When a therapist takes an exoskeleton's pelvic frame apart, the wearer's hip setting should not be lost. We want a movable mark on the frame's side tube that the tube can be pushed home against before its screws go back in.

The tube is bare aluminium, 19 mm outside, and slides through a block. The mark bears on that block's end face, which is our datum. Another fitting, fixed to the tube, starts 40 mm further along at the middle setting. The belt's plane passes 22 mm from the tube's axis. There are five settings, 10 mm apart, so the space between block and fitting runs from 20 to 60 mm.

The only load is a push by hand, say 50 N. It must be reset with a small key and must not score the tube's surface as it slides. One per exoskeleton, so two a year.

A plain collar with one set screw is enough for a push of 50 N. I turn it from black acetal rod, because acetal slides on bare aluminium without scoring it and takes a thread well enough for this load.

- The bore is 19.2 mm, so it moves freely when the screw is slack.
- It is 35 mm outside, which leaves 4.5 mm to the belt's plane. The wall is 7.9 mm thick and gives an M4 × 8 set screw thread over nearly its whole length.
- With friction of 0.15, counted at the screw's point alone, holding 50 N takes about 330 N there. Over some 50 mm² of thread that is 7 MPa.
- The 10 mm length keeps it square on the tube and leaves 10 mm of the space free at the closest setting, 30 mm at the middle one.
- Edges are chamfered by 1 mm, for hands and clothing.

The model, in OpenSCAD:

```openscad
// Stop ring. Keeps a wearer's hip depth: the side tube is pushed home to it before the cross screws go in.

$fn = 96;

INNER_D = 19;
STOP_RING = [35, 10];  // outside diameter, length
eps = 0.01;

// A tube on z = 0 with all four rims chamfered by edge.
module sleeve(bore, outside, length, edge = 0.3) {
    ri = bore / 2;
    ro = outside / 2;
    rotate_extrude()
        polygon([
            [ri + edge, 0],
            [ro - edge, 0],
            [ro, edge],
            [ro, length - edge],
            [ro - edge, length],
            [ri + edge, length],
            [ri, length - edge],
            [ri, edge]
        ]);
}

difference() {
    sleeve(INNER_D + 0.2, STOP_RING[0], STOP_RING[1], edge = 1);

    // Radial screw hole, through the +x wall only
    translate([0, 0, STOP_RING[1] / 2])
        rotate([0, 90, 0])
            cylinder(d = 4, h = STOP_RING[0] / 2 + eps);
}
```
